- Two joints of a welding robot have a servo motor behind a greased reducer. This part holds the shaft seal that keeps the grease out of the motor.
- Datum: the housing's face on the reducer's side, depths toward the motor.
- Housing: a 98 mm bore, 14 deep, then a 95 mm bore that runs on to the motor. The 98 mm bore can be entered from the reducer's side only.
- The motor's pilot ends at depth 17.
- Seal: 32 × 52 × 7, pressed in from the reducer's side, not to stand proud of the datum.
- Shaft: 32 mm, up to 4,000 rpm, on the housing's axis.
- Hardly any pressure; warm grease. No way in for screws once the reducer is on.
- Two per robot, 1,200 a year.

The seal must sit true to a shaft that runs at 6.7 m/s, so its seat and the rim that centres the part have to share one axis. I turn both in the first chucking and only finish the back in the second. The stock is 6061 tube, which cuts fast; no load asks for steel.

The ring is 14 mm long and fills the housing's bore down to the step. Its rim is 97.95 mm, which leaves 0.05 for retaining compound. The bond covers about 4,100 mm², seals as well as holds, and needs no screws.

The seal's seat is 52 mm across and 7.5 deep, so the 7 mm seal lies 0.5 below the face. Behind it the bore narrows to 46 mm. That leaves a 3 mm shoulder to press the seal against, and 7 mm of air round the shaft.

The part in build123d (millimetres):

```python
"""Seal carrier."""

import functools
from collections import namedtuple
from build123d import *

UP = Vector(0, 0, 1)
LEAD = 0.5  # chamfer at the mouth of a seat
BOND_PLAY = 0.05  # of a seat that takes retaining compound


def plane(at, way):
    """The plane through a point that looks along way."""
    return Plane(origin=at, x_dir=(0, 1, 0) if abs(way.X) > 1e-6 else (1, 0, 0), z_dir=way)


def on(at, way):
    return Location(plane(at, way))


def turned(profile, at=(0, 0, 0), way=UP):
    """A profile of (radius, height) or (radius, height, corner radius), revolved about way."""
    with BuildPart() as body:
        with BuildSketch(Plane.XZ) as section:
            Polygon(*[p[:2] for p in profile], align=None)
            for p in profile:
                if len(p) > 2:
                    fillet(section.vertices().sort_by_distance(p[:2])[0], p[2])
        revolve(axis=Axis.Z)
    return on(at, way) * body.part


LipSeal = namedtuple("LipSeal", "shaft outside wide")  # DIN 3760
INPUT_SEAL = LipSeal(32, 52, 7)
SEAL_CARRIER, SEAL_CARRIER_LONG, SEAL_CARRIER_BORE = 98, 14, 46
CARRIER_RIM, SEAL_RIM, SEAL_FLOOR = (SEAL_CARRIER - BOND_PLAY) / 2, INPUT_SEAL.outside / 2, -INPUT_SEAL.wide - LEAD
SEAL_CARRIER_PROFILE = [(CARRIER_RIM - LEAD, -SEAL_CARRIER_LONG), (CARRIER_RIM, LEAD - SEAL_CARRIER_LONG), (CARRIER_RIM, 0), (SEAL_RIM + LEAD, 0), (SEAL_RIM, -LEAD), (SEAL_RIM, SEAL_FLOOR),
                        (SEAL_CARRIER_BORE / 2, SEAL_FLOOR), (SEAL_CARRIER_BORE / 2, -SEAL_CARRIER_LONG)]


@functools.cache
def make_seal_carrier():
    with BuildPart() as carrier:
        add(turned(SEAL_CARRIER_PROFILE))
    return carrier.part


result = make_seal_carrier()
```
